In a robot hand, a servo horn closes a finger by pulling on this strut. Datum: the finger's hinge; y toward the back, z up the finger.

- Servo shaft at (-11, -54). Crank pin 7.5 mm from it: a shoulder screw 3 mm in diameter, 2.5 mm long.
- Finger pin: 2 mm, 10 mm from the hinge. It moves from (-7.9, 6.2) with the finger straight to (-6.8, -7.3) at 85°.
- Distance between the two pins: 53.5 mm.
- The horn's hub, 6.8 mm in diameter, lies in the strut's plane. With the finger closed, the line between the pins passes 3.3 mm from the shaft.
- The strut runs in a slot 2.5 mm wide.
- Pull at motor stall: up to 122 N, with the finger closed.
- Greased joints, indoors. Two per hand, 200 a year.

A straight strut fails on one number. In the fist its centreline would pass 3.3 mm from the shaft, while hub and half the strut's width need 3.4 + 1.8 = 5.2 mm. So it has a knee, 6.7 mm from the crank pin and 2.6 mm aside, rounded at 6 mm. That clears the hub by about 0.3 mm.

The knee also sets the strength. At 122 N, up to 2.54 mm off the line between the pins, the 3.6 x 2 mm section sees 17 MPa of pull and 72 MPa of bending. The tight curve raises the bending on its inside by up to a quarter, to 90 MPa: 107 MPa in all. Aluminium 7075-T6 yields near 500 MPa.

A flat outline suits laser cutting from sheet. 7075-T6 sheet is stocked at 2 mm, not 1.9, and the thinner strut would gain only 0.05 mm a side. So the strut is 2 mm thick, which leaves 0.25 mm a side in the slot and on the crank pin's shoulder. The eyes are 5.6 and 5 mm across, reamed 0.03 mm over their pins and chamfered, and the strut is then anodised.

The model, in build123d:

```python
"""Front strut. Origin: the crank pin's axis, at mid-thickness. X runs to the finger pin; the knee, toward -Y, faces the finger's back."""

from build123d import *

PIN_D = 2
PIN_PLAY = 0.03
LINK_T = 2  # as the sheet is stocked
STRUT_W = 3.6
STRUT_EYE = 5
CRANK_EYE = 5.6
LINK_BLEND = 2.5
KNEE_R = 6
EYE_LEAD_IN = 0.2
ROWS = {"front": (-11, -54, -1, 53.5, [(6.7, -2.6)]), "back": (8, -46, 1, 47.5, [(6.3, 1.7), (19.5, -1.1)])}
CRANK_D = 3
length = ROWS["front"][3]
on_crank = True
knees = ROWS["front"][4]
width = STRUT_W
eye = STRUT_EYE

pin, first_eye = (CRANK_D, CRANK_EYE) if on_crank else (PIN_D, eye)
with BuildPart() as part:
    with BuildSketch() as flat:
        if knees:
            with BuildLine(mode=Mode.PRIVATE) as spine:
                FilletPolyline((0, 0), *knees, (length, 0), radius=KNEE_R)
            SlotArc(spine.wire(), width)
        else:
            SlotCenterPoint((length / 2, 0), (0, 0), width)
        Circle(first_eye / 2)
        with Locations((length, 0)):
            Circle(eye / 2)
        rims = [(Vector(0, 0), first_eye / 2), (Vector(length, 0), eye / 2)]
        fillet([v for v in flat.vertices() if 0.5 < v.X < length - 0.5 and any(abs((Vector(v) - at).length - r) < 0.001 for at, r in rims) and abs(v.Y) > 0.01], LINK_BLEND)
        Circle((pin + PIN_PLAY) / 2, mode=Mode.SUBTRACT)
        with Locations((length, 0)):
            Circle((PIN_D + PIN_PLAY) / 2, mode=Mode.SUBTRACT)
    extrude(amount=LINK_T / 2, both=True)
    chamfer([wire.edge() for face in part.faces().filter_by(Plane.XY) for wire in face.inner_wires()], EYE_LEAD_IN)

result = part.part
```
